Wires and air hoses leave a steel tube inside a robot joint and twist by up to 155° each way against its end. They need a smooth mouth there, which also shields the end of the motor shaft that spins round the tube.

Heights are from the shaft's end face.

- The tube ends at 7.5 mm, with an 18.5 mm bore. Its outside has a neck of 20.1 mm from 3 to 5.7, then a bead of 21.3 mm.
- Below the neck runs a ground seal track that must never be marked.
- The shaft is 32 mm across and turns at up to 6,000 rpm. Nothing may touch it.
- A plug socket stands 18 mm from the axis, up to height 6.
- The bundle is 13 mm thick and greased, and drags with a few newtons.
- The part must come off for overhauls.
- 1,600 a year.

Nylon, PA6, is kind to wire jackets and slides well under grease. The piece is round and small, so it is turned from bar.

Its bore is 18.3 mm, a little under the tube's, so the steel edge lies hidden behind it while the cap sits central. But it hides the edge by only 0.1 mm a side, and the cap can shift by as much on the bead. A sharp edge could then come flush with the nylon and cut the jackets, so the tube's designer is asked to round the tube's inner edge to R0.2. The radius runs smoothly out of the tube's bore and ends 0.3 mm behind the nylon, or 0.2 mm where the cap has shifted. An R3 radius opens the mouth, and the outer corner has R2. The cap slips over the bead with 0.2 mm to spare and seats on the tube's end.

Two M3 set screws, opposite each other at height 4.5, reach into the neck. The bead, 0.6 mm higher on each side, then holds the cap, and the screws stay off the seal track. The wall holds them over about 5 mm of thread, which makes up for the soft plastic.

At 34 mm the cap covers the shaft's end and clears the plug socket by 1 mm. It starts 1 mm above the spinning face.

The model, in CadQuery:

```python
"""Tube cap; the shaft's end face, from which the brief counts heights, is at z = 127."""

import cadquery as cq

SHAFT_TOP = 127
TUBE_L = 134.5
TUBE_BEAD = 21.3
GUIDE_BORE, GUIDE_D, GUIDE_Z, GUIDE_TOP = 18.3, 34, SHAFT_TOP + 1, TUBE_L + 3.5  # the nylon mouth keeps the harness off the tube's end, and covers the shaft's end
TUBE_CAP = [(TUBE_BEAD + 0.2, GUIDE_Z), (GUIDE_D, GUIDE_Z), (GUIDE_D, GUIDE_TOP), (GUIDE_BORE, GUIDE_TOP), (GUIDE_BORE, TUBE_L), (TUBE_BEAD + 0.2, TUBE_L)]
TAP_D, TAP_DEPTH = 3, (GUIDE_D - TUBE_BEAD) / 2 + 0.2

cap = (
    cq.Workplane("XZ")
    .polyline([(d / 2, z) for d, z in TUBE_CAP])
    .close()
    .revolve(360, (0, 0, 0), (0, 1, 0))
)
cap = cap.faces("<Z").edges().chamfer(0.3)
cap = cap.faces(">Z").edges(cq.selectors.RadiusNthSelector(-1)).fillet(2)
cap = cap.faces(">Z").edges(cq.selectors.RadiusNthSelector(0)).fillet(3)

for side in (1, -1):
    tap = (
        cq.Workplane("YZ", origin=(side * GUIDE_D / 2, 0, TUBE_L - 3))
        .circle(TAP_D / 2)
        .extrude(-side * TAP_DEPTH)
    )
    cap = cap.cut(tap)

result = cap
```
